Your gear takes the drive from a small DC motor at up to 4,000 rpm and passes it on at lower speed. It turns on a fixed 2 mm steel pin and rests on the flat face of a steel gear below. Count heights from your gear's own lower face.

The motor's pinion is brass: 10 teeth, module 0.5, profile shift +0.45, from 3.4 to 6.0 mm, with its axis 16.75 mm away. The driven wheel is sintered steel: 40 teeth, module 0.7, shift -0.45, from 0.6 to 2.8 mm, 17.5 mm away. It must turn at a quarter of this gear's speed. A washer 5 mm across and 0.8 mm thick lies above, from 5.3 mm, and over it a fixed steel plate, from 6.2 mm. A 4.4 mm shaft also passes 17.5 mm away.

The motor side brings at most 11 mN m. The actuator sits in living space, so noise matters. 100,000 a year.

This is the fastest mesh after the motor, and the load is small. Moulded acetal runs quietly on brass.

The centre distance asks for 57 teeth of module 0.5, a ratio of 5.7. The torque is then 63 mN m, or 18 N at the 10-tooth pinion below: 18 / (2.2 x 0.7 x 0.3) = 39 MPa at peak, which acetal stands for short spells.

The pinion is 3.5 mm wide, which lifts the wheel 0.7 mm clear of the steel wheel beneath. The gear wheel is 1.7 mm wide, within the motor pinion's length. Total height is 5.2 mm, which leaves play under the washer. Opposite profile shifts keep the small pinion from being undercut without moving any axis.

Pin gates sit in a ring on the web, outside the 5 mm washer. Their marks may stand 0.5 mm high at most and touch nothing, as the washer keeps the web at least 0.8 mm off the plate. Even filling keeps the wheel round.

CAD program (CadQuery, mm):

```python
"""First gear."""

import math
import cadquery as cq

PRESSURE_ANGLE = 20
MEDIUM = 0.7
SMALL_Z = 10
SHIFT = 0.45
FINE = 0.5
FIRST_Z = 57
BACKLASH, TIP_CUT = 0.08, 0.1  # in modules; off each gear, and off the tips of those with a positive shift


def polar(radius, angle):
    return (radius * math.cos(math.radians(angle)), radius * math.sin(math.radians(angle)))


FIRST_PINION_W = 3.5
FIRST_WHEEL_W = 1.7
GEAR_BORE = 2.1


def gear(module, teeth, shift=0):
    """Outline with involute teeth and round roots. Tooth 0 lies on +x."""
    alpha, pitch_r, step = math.radians(PRESSURE_ANGLE), module * teeth / 2, 360 / teeth
    base_r = pitch_r * math.cos(alpha)
    tip_r = pitch_r + module * (1 + shift - TIP_CUT * (shift > 0))
    root_r = pitch_r + module * (shift - 1.25)
    foot_r = root_r + 0.25 * module
    start_r = max(base_r, foot_r)

    def half_angle(r):
        roll = math.acos(min(1, base_r / r))
        return math.degrees((math.pi / 2 + 2 * shift * math.tan(alpha) - BACKLASH) / teeth + math.tan(alpha) - alpha - math.tan(roll) + roll)

    radii = [start_r + (tip_r - start_r) * f for f in (0, 0.1, 0.3, 0.6, 1)]
    foot = half_angle(foot_r)
    outline = cq.Workplane("XY").moveTo(*polar(foot_r, -foot))
    for k in range(teeth):
        middle = k * step
        rising = [polar(r, middle - half_angle(r)) for r in radii]
        falling = [polar(r, middle + half_angle(r)) for r in reversed(radii)]
        if start_r > foot_r:
            outline = outline.lineTo(*rising[0])
        outline = (
            outline.spline(rising[1:], includeCurrent=True)
            .threePointArc(polar(tip_r, middle), falling[0])
            .spline(falling[1:], includeCurrent=True)
        )
        if start_r > foot_r:
            outline = outline.lineTo(*polar(foot_r, middle + foot))
        outline = outline.threePointArc(polar(root_r, middle + step / 2), polar(foot_r, middle + step - foot))
    return outline.close()


pinion_w = FIRST_PINION_W
wheel_w = FIRST_WHEEL_W

pinion = gear(MEDIUM, SMALL_Z, SHIFT).extrude(pinion_w)
wheel = gear(FINE, FIRST_Z, -SHIFT).extrude(wheel_w).translate((0, 0, pinion_w))
bore = cq.Workplane("XY").circle(GEAR_BORE / 2).extrude(pinion_w + wheel_w)

result = pinion.union(wheel).cut(bore)
```
